A thin-walled vacuum vessel, open at the front, needs a frame that holds its mouth in shape and joins it to the cabinet. Coordinates are from the mouth's centre.
- Vessel: rolled sheet, 425 × 362 outside, corner radius 41. Its size varies a little.
- In front: a 1 mm sheet with an opening of 435 × 372. M4 screws, 6 long, pass its upright slots at x ±50 and ±150, z ±194, and at x ±225.5, z ±90.
- Behind: a 10 mm water tube lies round the vessel. Two ribs a wall, 36 wide and 40 high, end here, ±56 from each wall's middle.
- Under vacuum half of each wall's load arrives here, pushing inward: 0.101 × 419 × 368 / 2 = 7.8 kN from the roof.
- The vessel, about 50 kg, is slung from two points here and two at the rear: 50 × 9.81 / 4 = 123 N each.
- Up to 160 °C at one corner. Vessel, ribs and tube are stainless steel; solvent vapours are near.
- 300 a year.

The ribs push inward with up to 7.8 kN a side, so the frame has to be deep in its own plane. A flat ring does that: 3 mm 316L, 533 × 470 outside, with 53 of metal all round. It reaches 54 from the vessel, past the full 40 of the ribs. It is cut flat, with no bends, and the steel matches the vessel's for welding.

A rolled vessel never has exactly its drawn size. The opening is therefore 1 mm larger all round, and the weld fills the gap. Beside each of the 12 screws a land, 12 wide, reaches in to the wall; filed to fit, the lands centre the vessel.

Three millimetres give an M4 thread 3 / 0.7 = 4 turns, enough for screws that only hold the mouth in place. They are drilled and tapped in a jig after welding, as its heat would shift them.

Two 14 mm holes in the upper corners, clear of ribs and screws, take the sling.

CAD program (CadQuery, mm):

```python
"""Mouth flange. It goes on with a gap that the weld fills. A short land beside each screw is filed to the rolled wall, and centres it."""

import cadquery as cq

CHAMBER_W = 419
CHAMBER_H = 356
CHAMBER_R = 38
WALL = 3
HALF_W = CHAMBER_W / 2 + WALL
HALF_H = CHAMBER_H / 2 + WALL
FLANGE_T = 3
FLANGE_W = 54
FLANGE_FIT = 1
FLANGE_LAND = 12
MOUTH_LINE = 13
LIFTING_EYE, LIFTING_EYES = 14, [(s * (HALF_W + 7), HALF_H + 7) for s in (-1, 1)]
MOUTH_SCREWS = [(x, s * (HALF_H + MOUTH_LINE)) for s in (-1, 1) for x in (-150, -50, 50, 150)]
MOUTH_SCREWS += [(s * (HALF_W + MOUTH_LINE), z) for s in (-1, 1) for z in (-90, 90)]


def discs(d, places):
    return cq.Workplane("XZ").pushPoints(places).circle(d / 2).extrude(-FLANGE_T)


def rects(w, h, places):
    return cq.Workplane("XZ").pushPoints(places).rect(w, h).extrude(-FLANGE_T)


def mouth(out):
    """A plate with the chamber's outline, grown by out."""
    return (
        cq.Workplane("XZ")
        .rect(CHAMBER_W + 2 * out, CHAMBER_H + 2 * out)
        .extrude(-FLANGE_T)
        .edges("|Y")
        .fillet(CHAMBER_R + out)
    )


result = (
    mouth(WALL + FLANGE_W)
    .cut(mouth(WALL + FLANGE_FIT))
    .union(rects(FLANGE_LAND, 2 * MOUTH_LINE, MOUTH_SCREWS[:-4]))
    .union(rects(2 * MOUTH_LINE, FLANGE_LAND, MOUTH_SCREWS[-4:]))
    .cut(discs(4, MOUTH_SCREWS))
    .cut(discs(LIFTING_EYE, LIFTING_EYES))
)
```
